- Covers a cleaning robot's left drive wheel and holds its swinging gear arm. x runs left from the robot's centre, y along travel from the axle, z up from the floor.
- Stands on a chassis plate at z 25.5. The top cover begins at z 71.5.
- Wheel: 68 diameter, x 116 to 134, axle at z 34.
- Arm pivot at y 60.4, z 42: a trunnion of 8 that ends at x 92.8, and the motor's round body of 24.4, which runs out past x 137.5. The chassis has the lower half-bearings.
- The arm's end, radius 22.6 round the axle, must stop when fully up, under 22 N. The arm must also stop after dropping 20°.
- A spring pulls about 20 N from the arm's horn (x 104, y 60, z 67) toward y −28.
- A microswitch with two 2 mm holes, 6.5 apart, sits at x 117.2, y 41.
- Dust, damp.
- 30,000 a year.

One moulding can be cover, upper half-bearings, both stops and spring anchor. Glass-filled PBT is stiff and hardly swells in damp, so the bearings keep their fit.

The hood is 1.8 mm thick with its roof at z 61. Only over the wheel does it rise, as an arch of 37.3 mm radius that leaves 1.5 mm round the tyre and just clears the top cover.

Notches open downward in both side walls, so the hood is lowered over the arm and closes the pivot. A rib under the roof meets the raised arm. The horn comes up through a window whose edge at y 49 stops the drop.

The spring hooks on a 5.6 mm post. With 20 N about 6 mm above the roof, its root sees 120 N mm / 16.7 mm³ = 7 MPa. Two pegs locate the switch, and three bosses outside the walls take screws from below.

The part in CadQuery (millimetres):

```python
"""Left wheel housing. Here x runs right from the robot's centre, so the finished part lies at negative x."""

import math
import cadquery as cq

DRAFT = 0.6  # usual draft of a moulded face, in degrees; window, notches and switch pegs have none
PLAY = 0.2  # between mouldings
SIDES = (-1, 1)
PILOT = 2.3
BOSS_D = 6


def polar(r, angle, x=0, y=0):
    return x + r * math.cos(math.radians(angle)), y + r * math.sin(math.radians(angle))


def slope(run, angle=DRAFT):
    return abs(run) * math.tan(math.radians(angle))


def block(x0, x1, y0, y1, r, z0, z1):
    """A rectangle with corners of radius r, extruded from z0 to z1 and narrowing by the draft."""
    profile = cq.Sketch().rect(x1 - x0, y1 - y0).vertices().fillet(r)
    return (
        cq.Workplane("XY", origin=((x0 + x1) / 2, (y0 + y1) / 2, z0))
        .placeSketch(profile)
        .extrude(z1 - z0, taper=DRAFT)
    )


def pilot(place, mouth, end, d=PILOT):
    """Cored hole for a thread-forming screw, with a lead-in."""
    way, taper = math.copysign(1, end - mouth), slope(end - mouth) / 2
    return (
        cq.Workplane("XZ", origin=(*place, 0))
        .polyline([
            (0, mouth),
            (d / 2 + 0.3, mouth),
            (d / 2 + taper, mouth + way * 0.4),
            (d / 2 - taper, end),
            (0, end),
        ])
        .close()
        .revolve(360, (0, 0, 0), (0, 1, 0))
    )


RADIUS, HEIGHT = 175, 95
MODULE = 0.7
PINION_T = 12
CLUSTER_T = 42
OUTPUT_T = 54


def centres(a, b):
    return MODULE * (a + b) / 2


SECOND_X = centres(OUTPUT_T, PINION_T)
FIRST_X = SECOND_X + centres(CLUSTER_T, PINION_T)
MOTOR_X = FIRST_X + centres(CLUSTER_T, PINION_T)
MOTOR_D = 24.4
TRUNNION_D = 8
WHEEL_D = 68
ARM_RISE = 7.5
DROP = 20
AXLE_Z = WHEEL_D / 2
PIVOT_Y, PIVOT_Z = polar(MOTOR_X, ARM_RISE, 0, AXLE_Z)
HORN = (MOTOR_X + 3.1, 25)
HORN_Y, HORN_Z = polar(HORN[1], ARM_RISE + 90, *polar(HORN[0], ARM_RISE, 0, AXLE_Z))
HOOD_X, HOOD_Y, HOOD_TOP, HOOD_WALL, ARCH_X = (92.5, 137.5), (-37.5, 80), 61, 1.8, 113.2
HOOD_SCREWS = (105, -39.9), (139.9, 8), (118, 82.4)
SPRING_X = 104
ANCHOR_Y = -28
ANCHOR_D = 5.6
ANCHOR_TOP = HORN_Z + 1
SWITCH_PEGS = (-3.25, 0), (3.25, 0)
LEVER_HINGE, LEVER_L, LEVER_LIFT, LEVER_SWING = (-5.4, 5.3), 10.8, 15, 10
HORN_DROPPED = polar(HORN[1], ARM_RISE + DROP + 90, *polar(HORN[0] - MOTOR_X, ARM_RISE + DROP, PIVOT_Y, PIVOT_Z))
DROP_SWITCH = 117.2, HORN_DROPPED[0] - 4 - LEVER_HINGE[1] - polar(LEVER_L, LEVER_LIFT - LEVER_SWING)[1] - PLAY  # the horn trips it in the last 2 of the wheel's 20 of drop
PLATE = 25.5


def hood_body(inset=0.0):
    (x0, x1), (y0, y1) = HOOD_X, HOOD_Y
    wheel = cq.Workplane("YZ", origin=(0, 0, AXLE_Z)).circle(AXLE_Z + 3.3 - inset).extrude(RADIUS)
    arch = block(ARCH_X + inset, x1 - inset, y0 + inset, -y0, 4 - inset, PLATE, HEIGHT).intersect(wheel)
    return block(x0 + inset, x1 - inset, y0 + inset, y1 - inset, 4 - inset, PLATE, HOOD_TOP - inset).union(arch)


def hood_notch(side):
    """The upper half of the pivot's bearing in the inner (-1) or the outer wall."""
    d, x = (TRUNNION_D, HOOD_X[0]) if side < 0 else (MOTOR_D, HOOD_X[1])
    width, bottom = d + PLAY, PLATE - 4
    return (
        cq.Workplane("YZ", origin=(x - side * 3, PIVOT_Y, (PIVOT_Z + bottom) / 2))
        .slot2D(PIVOT_Z - bottom + width, width, 90)
        .extrude(side * 43)
    )


def make_right_wheel_housing():
    hood = hood_body().cut(hood_body(HOOD_WALL))
    for side in SIDES:
        hood = hood.cut(hood_notch(side))

    x0, x1, y0, y1 = SPRING_X - 5, ARCH_X + 2, PIVOT_Y - 11.35, HORN_Y + 5.5
    window = (
        cq.Workplane("XY", origin=((x0 + x1) / 2, (y0 + y1) / 2, HOOD_TOP - 3))
        .rect(x1 - x0, y1 - y0)
        .extrude(3)
        .edges("|Z")
        .fillet(1)
    )
    hood = hood.cut(window)  # its edge at y 49 stops the drop

    stop = (
        cq.Workplane("XY", origin=(SPRING_X, 0, HOOD_TOP - 1))
        .rect(12, 2)
        .extrude(AXLE_Z + 22.75 - (HOOD_TOP - 1), taper=DRAFT)
    )
    hood = hood.union(stop)  # the arm bears here under the robot's weight

    screw_bosses = (
        cq.Workplane("XY", origin=(0, 0, PLATE))
        .pushPoints(HOOD_SCREWS)
        .circle(BOSS_D / 2)
        .extrude(10, taper=DRAFT)
    )
    hood = hood.union(screw_bosses)
    for place in HOOD_SCREWS:
        hood = hood.cut(pilot(place, PLATE, PLATE + 8.5))

    anchor_h = ANCHOR_TOP - HOOD_TOP + 0.5
    anchor = (
        cq.Workplane("XY", origin=(SPRING_X, ANCHOR_Y, HOOD_TOP - 0.5))
        .circle(ANCHOR_D / 2 + slope(anchor_h))
        .extrude(anchor_h, taper=DRAFT)
    )
    hood = hood.union(anchor)  # a washer keeps the spring's hook on
    hood = hood.cut(pilot((SPRING_X, ANCHOR_Y), ANCHOR_TOP, HOOD_TOP - 0.8))

    pegs = (
        cq.Workplane("XY", origin=(*DROP_SWITCH, HOOD_TOP))
        .pushPoints(SWITCH_PEGS)
        .circle(1.9 / 2)
        .extrude(3)
    )
    return hood.union(pegs)


piece = make_right_wheel_housing()

result = piece.mirror("YZ")
```
